- Closes the gap under an incubator's door, between its two front feet, so that dirt and spills don't get under the cabinet from the front.
- Datum: the bench, the cabinet's centreline and the door's front face.
- The ABS feet end 150 mm either side of centre at the base; their ends lean away from there, to 151.4 mm at the bench. Their front rises from depth 4.4 mm at the bench to 3.5 mm at a height of 18. From there their top runs to 20 mm high at depth 36 and 28.5 mm at depth 40. The strip should continue these faces.
- The base's flat underside is 28.5 mm up, from depth 41.5 mm backward. A steel flange lies on it as far back as depth 66 mm. For 3.5 mm tapping screws, the base has 4 mm holes and the flange 2.7 mm holes, 100 mm either side of centre at depth 54 mm.
- The door swings overhead, with its lower edge at 31 mm.
- It carries no weight, only knocks from cleaning with water or ethanol.
- 3,000 a year.

The shape asked for is the same all along its length, so it is extruded and sawn. A die for one section is simpler than a mould 300 mm long, and 3,000 pieces are only 900 m of profile. ABS matches the feet and takes knocks. How it stands ethanol is to be tested.

The outside follows the feet: a front wall down to the bench, a top that slopes under the door, and a step up to the base. Under the door it is at most 20 mm high, so the door passes 11 mm above it.

The back is left open. The wall is about 2.5 mm throughout, so it cools evenly after the die and stays straight.

Behind the step, a flat flange reaches back to depth 68 mm under the base. Two screws go up through 4 mm holes in it, out of sight. Its ends are sawn to the feet's slant, about 3 degrees, so that the strip is 299.6 mm long at the top and 302.4 mm at the bench. It leaves 0.2 mm at each foot, from the top down to the bench. With square ends, the gap would grow to 1.6 mm at the bench and let spills in.

CAD program (build123d, mm):

```python
"""Plinth."""

from build123d import *

PLATE = 1.5
UNDER = 30
FRONT = 40
FOOT = UNDER - PLATE
CLEAR = 4
PLINTH_X, PLINTH_TOP = 150, [(3, 18), (36, 20), (FRONT, FOOT)]
Z = Vector(0, 0, 1)
BOTH = (-1, 1)
CUT = Mode.SUBTRACT


def at(x, y, z, axis=Z):
    return Plane((x, y, z), z_dir=axis).location


PLINTH_SCREWS = [at(s * 100, 54, FOOT - 2.5, -Z) for s in BOTH]


def holes(places, d, reach=8):
    with Locations(*places):
        Cylinder(d / 2, 2 * reach, mode=CUT)


def prism(plane, points, span):
    with BuildPart() as piece:
        with BuildSketch(plane.offset(span[0])):
            Polygon(*points, align=None)
        extrude(amount=span[1] - span[0], dir=plane.z_dir)
    return piece.part


(nose, low), (heel, high), _ = PLINTH_TOP
outline = [(nose + 1.4, 0), (nose + 0.5, low), (heel, high), (FRONT, FOOT), (68, FOOT), (68, FOOT - 2.5), (FRONT + 1.6, FOOT - 2.5), (heel + 1.6, high - 2.4), (nose + 3.1, low - 2.3), (nose + 3.9, 0)]
with BuildPart() as plinth:
    add(prism(Plane.YZ, outline, (-PLINTH_X - 2, PLINTH_X + 2)))
    for s in BOTH:  # sawn to the feet's slant, 0.2 clear of them from top to bench
        add(prism(Plane.XZ, [(s * (PLINTH_X - 0.2), FOOT), (s * (PLINTH_X + 1.2), 0), (s * (PLINTH_X + 5), 0), (s * (PLINTH_X + 5), FOOT)], (-70, 0)), mode=CUT)
    holes(PLINTH_SCREWS, CLEAR)

result = plinth.part
```
